- Pivot pin for the linkage that leans a walking robot from side to side.
- It passes through two bronze bushings in line, each 10 mm long with a 4.8 mm bore. Their flanges run on each other with about 0.1 mm between them. Datum: the middle of that gap.
- Both bushings turn on the pin, by a few degrees at each step.
- The pin must also keep the two bushings together, with no more than 0.5 mm of end play.
- Load: 22 N across the axis, acting 20 mm away along it, so the joint is tilted by 0.44 N m.
- The pivots are oiled, and taken apart by hand for service.
- Needed: six a year.

The tilting moment passes through the pin at the middle. On a round 4.76 mm section that is 440 / 10.6 = 42 MPa, well within tempered 42CrMo4. The pin is turned from the rod and left fully round, since both bushings run on it and a flat would cost bearing area.

Two E-clips hold the joint together and come off with a hand tool. Their grooves are 3.2 mm in diameter and 0.65 mm wide, near the ends, where there is no bending left to weaken.

The inner edges of the grooves are 20.3 mm apart. The two bushings take 20.0 mm, which leaves 0.3 mm of end play, or 0.4 mm with the slack of the 0.6 mm clips in their grooves.

The pin is 28 mm long. It ends 1.4 mm beyond one groove and 5 mm beyond the other. Both ends have a 0.3 mm chamfer.

CAD program (CadQuery, mm):

```python
"""Link pin, along z from its short end at z = 0; the middle of the gap between the bushings is at z = 12.2."""

import cadquery as cq

SHEET = 2
PLAY = 0.1
AXLE = 4.76
CHAMFER = 0.3
FLANGE = 1
BACKING = 7
LONG_JOURNAL = SHEET + BACKING
SHEET_GAP = 2 * FLANGE + PLAY  # two flanges run on each other between the sheets of a pivot
LINK_PIN, LINK_PIN_END = 28, 1.4
E_CLIP_GROOVE = 3.2
GROOVE_WIDTH = 0.65
GROOVE_REACH = SHEET_GAP / 2 + LONG_JOURNAL + PLAY  # from the middle of a pivot
LINK_PIN_MIDDLE = LINK_PIN_END + GROOVE_WIDTH + GROOVE_REACH
LINK_PIN_GROOVES = (LINK_PIN_END, LINK_PIN_MIDDLE + GROOVE_REACH)

result = cq.Workplane("XY").circle(AXLE / 2).extrude(LINK_PIN).faces("|Z").edges().chamfer(CHAMFER)
for start in LINK_PIN_GROOVES:
    groove = cq.Workplane("XY", origin=(0, 0, start)).circle(AXLE).circle(E_CLIP_GROOVE / 2).extrude(GROOVE_WIDTH)
    result = result.cut(groove)
```
